The front wall of a belt case joins a servo motor to a screw's bearing block; both stand on its front. All positions are from the screw's axis, y upward.

- Bearing block: 60 mm square, centred on the axis; 41.96 mm spigot, 7.5 long; four M6 screws on a 46.5 square, heads inside the case; a 3 mm dowel at y -25.5.
- Motor, nominally at y 80: pilot 70 mm, 3 high; four M5 screws on a 63.6 square, which thread into a loose plate inside. The motor must move 5 down and 1.5 up to fit and tension the belt, without wandering sideways.
- Two M4 x 12 screws at x ±10, y 26.5 clamp that 6 mm loose plate to your part.
- Case frame behind: 98 x 178, lower edge at y -49. Eight M5 screws at x ±42.5, y -42.5, 12.5, 67.5 and 122.5 reach 6.4 mm into your part. Two 3 mm dowels, at (20, -45) and (-20, 125), stand out 4.5.

The belt pulls the shafts together with 200 N; motor torque reaches 4.7 N m. The rod's thrust, 5000 N at peak and 14 kN if it overruns into its front buffer, presses the block rearward on your part, and the four M6 heads hold it there. Quantity 500 a year, indoors.

The two shafts must stay parallel, so one flat plate carries both, with both pilots milled in one set-up. I use 6061, 8 mm thick. That hides the 7.5 mm spigot, gives the case screws their 6.4 mm of thread, and leaves 1.6 mm under the drill points of the blind dowel holes. The thrust only squeezes the plate between the block and the M6 heads straight behind it.

The motor's pilot sits in a slot 70.1 wide with 6.5 mm of travel, from y 75 to 81.5. Its straight sides guide the motor while the belt is tensioned. Four matching slots, 5.5 wide, pass the motor's screws.

Between the 42 mm bore and the motor's slot is a web 19 mm high. It has the two M4 threads for the loose plate; they go right through, since the bearing block covers them.

The dowel holes are 3.1 for 3 mm pins, so the frame and block locate without jamming. The pilots' front edges are chamfered 0.5 as lead-ins. Black anodising finishes it, with the fits masked.

The model, in FreeCAD:

```python
"""Case plate."""

import math
import FreeCAD as App
import Part
from FreeCAD import Vector

CLEARANCE = {3: 3.4, 4: 4.5, 5: 5.5, 6: 6.6}
EDGE = 0.3
LEAD_IN = 0.5
DRILL_POINT = 118
CASE_W, CENTRES = 98, 80
AXIS_Z = CASE_W / 2
CASE_H = CASE_W + CENTRES
PLATE_T = 8
CASE_SCREW = 5
CASE_SCREW_IN = 6.5
CASE_SCREW_ROWS = 4
CASE_WALL = 8
DOWEL_FREE = 3.1
DOWEL_X = 20
DOWEL_HOLE = 5.5
BELT_SLACK, BELT_TAKE_UP = 5, 1.5  # the motor slides down to let the belt straight over its pulley's flange, and up to tension it
SLIDE_SCREW = 4
SLIDE_X = 10
SLIDE_Y = 26.5
CASE_SCREWS = [(side * (CASE_W / 2 - CASE_SCREW_IN), CASE_SCREW_IN - AXIS_Z + row * (CASE_H - 2 * CASE_SCREW_IN) / (CASE_SCREW_ROWS - 1))
               for side in (1, -1) for row in range(CASE_SCREW_ROWS)]
PLATE_DOWELS = [(DOWEL_X, CASE_WALL / 2 - AXIS_Z), (-DOWEL_X, CASE_H - AXIS_Z - CASE_WALL / 2)]
BLOCK_DOWEL = (0, -25.5)
SLIDE_SCREWS = [(SLIDE_X, SLIDE_Y), (-SLIDE_X, SLIDE_Y)]
TIE_SQUARE = 46.5
TIE = 6
BLOCK_SPIGOT_D = 42
MOTOR_PILOT_D = 70
MOTOR_PCD = 90
MOTOR_SCREW = 5
MOTOR_SQUARE = MOTOR_PCD / math.sqrt(2)


def point_length(diameter):
    return diameter / 2 / math.tan(math.radians(DRILL_POINT / 2))


def blind_hole(diameter, depth, drill, drilled):
    """A tapped or reamed hole that goes down from z = 0, with what its drill leaves under it."""
    steps = [(0, 0), (diameter, 0), (diameter, depth), (drill, depth), (drill, drilled), (0, drilled + point_length(drill))]
    points = [Vector(d / 2, 0, -z) for d, z in dict.fromkeys(steps)]
    profile = Part.Face(Part.makePolygon(points + points[:1]))
    return profile.revolve(Vector(0, 0, 0), Vector(0, 0, 1), 360)


def dowel_socket():
    return blind_hole(DOWEL_FREE, DOWEL_HOLE, DOWEL_FREE, DOWEL_HOLE)


def from_face(z, points, up=True):
    """Places for holes in the face at z, which looks forward, or to the rear."""
    return [App.Placement(Vector(x, y, z), App.Rotation(Vector(1, 0, 0), 0 if up else 180)) for x, y in points]


def square(x, mid=0):
    return [(i * x / 2, mid + j * x / 2) for i, j in ((1, 1), (-1, 1), (-1, -1), (1, -1))]


def rims(part, *levels):
    """The outer edges of a plate's faces at these z."""
    return [edge for face in part.Faces if any(abs(face.CenterOfMass.z - z) < 1e-6 for z in levels) for edge in face.OuterWire.Edges]


def through_hole(x, y, diameter):
    return Part.makeCylinder(diameter / 2, PLATE_T, Vector(x, y, 0))


def through_slot(x, y, length, diameter):
    """An upright slot, with its length between the centres of its ends."""
    r = diameter / 2
    low, high = y - length / 2, y + length / 2
    outline = [
        Part.LineSegment(Vector(x + r, low, 0), Vector(x + r, high, 0)),
        Part.Arc(Vector(x + r, high, 0), Vector(x, high + r, 0), Vector(x - r, high, 0)),
        Part.LineSegment(Vector(x - r, high, 0), Vector(x - r, low, 0)),
        Part.Arc(Vector(x - r, low, 0), Vector(x, low - r, 0), Vector(x + r, low, 0)),
    ]
    return Part.Face(Part.Wire([line.toShape() for line in outline])).extrude(Vector(0, 0, PLATE_T))


MOTOR_SLOT_D, MOTOR_SLOT_L, MOTOR_SLOT_Y = MOTOR_PILOT_D + 0.1, BELT_SLACK + BELT_TAKE_UP, CENTRES + (BELT_TAKE_UP - BELT_SLACK) / 2
MOTOR_SLOTS = square(MOTOR_SQUARE, mid=MOTOR_SLOT_Y)

plate = Part.makeBox(CASE_W, CASE_H, PLATE_T, Vector(-CASE_W / 2, -AXIS_Z, 0))
plate = plate.makeFillet(LEAD_IN, [edge for edge in plate.Edges if abs(edge.CenterOfMass.z - PLATE_T / 2) < 1e-6])
plate = plate.makeChamfer(EDGE, rims(plate, 0, PLATE_T))

plate = plate.cut(through_hole(0, 0, BLOCK_SPIGOT_D))
plate = plate.cut(through_slot(0, MOTOR_SLOT_Y, MOTOR_SLOT_L, MOTOR_SLOT_D))
top = max(plate.Faces, key=lambda face: face.CenterOfMass.z)
plate = plate.makeChamfer(LEAD_IN, [edge for wire in top.Wires if not wire.isSame(top.OuterWire) for edge in wire.Edges])

holes = [through_slot(x, y, MOTOR_SLOT_L, CLEARANCE[MOTOR_SCREW]) for x, y in MOTOR_SLOTS]
holes += [through_hole(x, y, CLEARANCE[TIE]) for x, y in square(TIE_SQUARE)]
holes += [through_hole(x, y, CASE_SCREW) for x, y in CASE_SCREWS]
holes += [through_hole(x, y, SLIDE_SCREW) for x, y in SLIDE_SCREWS]
holes.append(through_hole(*BLOCK_DOWEL, DOWEL_FREE))
holes += [dowel_socket().transformed(place.toMatrix()) for place in from_face(0, PLATE_DOWELS, up=False)]
plate = plate.cut(holes)

result = plate
Part.show(result)
```
